A small spring that pushes a plate or tip tray sideways into the corner of its nest, so that it always stands in the same place.

- Datum: the nest's outer face, at the level of the floor that the ware stands on (mm).
- Mounting: flat outer face with an M3 thread 5.5 below the floor. The face ends 9 below the floor, where the nests of the low row stand on the deck.
- The nest has a slot 10 wide, from 2 below the floor upward and 9 inward.
- When home, the ware's face is 6.4 inward at the nest's end and 6.6 at its back; one shape serves both. A plate's flange is 2.4 high, a tip tray's 7.6.
- The ware comes straight down, and a hand presses it in.
- Push on the ware: 2 to 10 N.
- Outside the nest only 3 is free.
- Wiped with 70% ethanol.
- 3,600 a year.

One strip has to guide the ware down and then keep pushing it sideways. Stainless 301 spring strip, 0.3 mm thick, does this without corroding under ethanol. It is laser-cut flat and bent, with inside radii of 1.2 mm, four times the thickness, so that the hard strip doesn't crack.

The foot is 8 × 6.5 mm, flat on the nest's face under one M3 screw. It ends 0.5 mm above the nest's underside, because the play in its 3.4 mm hole lets it slip 0.2 mm lower. A foot that ended level with the underside could then hold a low nest off the deck. Above it a tongue 3 mm wide rises, turns over and slopes inward at 45°. Descending ware meets the slope and bends the tongue aside.

The nose stands 1.8 mm above the floor, so it bears even on the plate's 2.4 mm flange. Free, it reaches 7.1 mm inward, which leaves 0.7 mm of press at the end and 0.56 mm at the back. That gives about 4 N, an estimate still to be tested. The tail turns back below the nose.

The part in CadQuery (millimetres):

```python
"""Nest spring."""

from math import sqrt
import cadquery as cq

CLEAR = {3: 3.4, 4: 4.5, 5: 5.5, 6: 6.6, 8: 9}
SBS = (127.76, 85.48)
STRIP = 0.3
NEST = (140, 98)
CLIP_WIDE, CLIP_TONGUE, CLIP_SCREW, CLIP_PRESS = 8, 3, -5.5, 0.7  # the screw lies under the nest's floor
WARE_HOME = 0.3  # the two springs push the ware into the front right corner


def make_nest_spring():
    """Its slope leads the ware in and its nose presses it home; the origin lies on the nest's end, level with the floor."""
    radius, foot, touch = 4.5 * STRIP, CLIP_SCREW - 3, 1.8
    foot_top = CLIP_SCREW + 3.5  # the foot is shorter below the screw, to stay clear of the deck when it slips in its hole's play
    nose = (NEST[0] - SBS[0]) / 2 + WARE_HOME + CLIP_PRESS
    corner = nose - STRIP / 2 + radius * (sqrt(2) - 1)
    peak = corner + STRIP / 2 + touch
    slant = radius * sqrt(0.5)

    path = (
        cq.Workplane("XZ")
        .moveTo(-STRIP / 2, foot)
        .lineTo(-STRIP / 2, peak - radius * (1 + sqrt(2)))
        .tangentArcPoint((-STRIP / 2 + radius + slant, peak - radius - slant), relative=False)
        .lineTo(corner - slant, touch + slant)
        .tangentArcPoint((corner - slant, touch - slant), relative=False)
        .lineTo(corner - 3, touch - 3)
    )
    tongue = cq.Workplane("XY", origin=(-STRIP / 2, 0, foot)).rect(STRIP, CLIP_TONGUE).sweep(path)

    back = cq.Workplane("YZ", origin=(-STRIP, 0, CLIP_SCREW))
    plate = back.moveTo(0, (foot + foot_top) / 2 - CLIP_SCREW).rect(CLIP_WIDE, foot_top - foot).extrude(STRIP).edges("|X").fillet(1)
    screw_hole = back.circle(CLEAR[3] / 2).extrude(STRIP)
    return tongue.union(plate).cut(screw_hole)


result = make_nest_spring()
```
